A long ABS cover lies over the steel base beam of a mobile table. It must hold down without screws through its roof, and come off by sliding forward 12 mm and lifting. Two of these parts do that. Two screws in the cover's front end keep it from sliding, and are taken out first.

Datum: the beam's top face. The beam's wall is 5 mm thick and has a keyhole: a 16 mm round hole, with a slot 8.6 mm wide leading rearward, whose round end is centred 14 mm behind the hole's centre. The inside of the cover's 3 mm roof is 19 mm above the datum. The part stays with the cover when that comes off. Inside the beam there is plenty of room below the wall.

Someone may step on the cover here, so allow 1 kN downward. Floor-cleaning water can reach it. The yearly need is 300.

The part stays with an ABS cover, so I make it of ABS too and bond it to the roof, which then needs no screws through it.

It is a round post, 24 mm in diameter and 19 mm high, that fills the space between beam and roof. A foot's 1 kN goes through it into the beam. Round the keyhole about 280 mm² of its shoulder still bear, which is some 4 MPa.

Below the shoulder an 8 mm neck runs in the 8.6 mm slot. A head 14 mm across and 3 mm thick drops through the 16 mm hole and hooks under the wall. The neck is 5.5 mm long for a 5 mm wall, so it slides without jamming, and the head's lower edge is chamfered to find the hole.

At 300 a year it is turned from rod in one piece. A mould would not pay.

The model, in CadQuery:

```python
"""Cover boss. Stands on the beam, with its head in a keyhole."""

import cadquery as cq

SHELL_WALL = 3
BEAM_COVER_Z = 128
BOSS_D = 24
BOSS_NECK = 8
BOSS_HEAD = (14, 3)
FRAME_TOP = 106
BEAM_WALL = 5
BOSS_H, BOSS_GRIP = BEAM_COVER_Z - SHELL_WALL - FRAME_TOP, BEAM_WALL + 0.5

boss = (
    cq.Workplane("XY")
    .circle(BOSS_D / 2)
    .extrude(BOSS_H)
    .faces("<Z")
    .workplane()
    .circle(BOSS_NECK / 2)
    .extrude(BOSS_GRIP)
)
head = (
    cq.Workplane("XY", origin=(0, 0, -BOSS_GRIP - BOSS_HEAD[1]))
    .circle(BOSS_HEAD[0] / 2)
    .extrude(BOSS_HEAD[1])
    .faces("<Z")
    .chamfer(1)
)

result = boss.union(head)
```
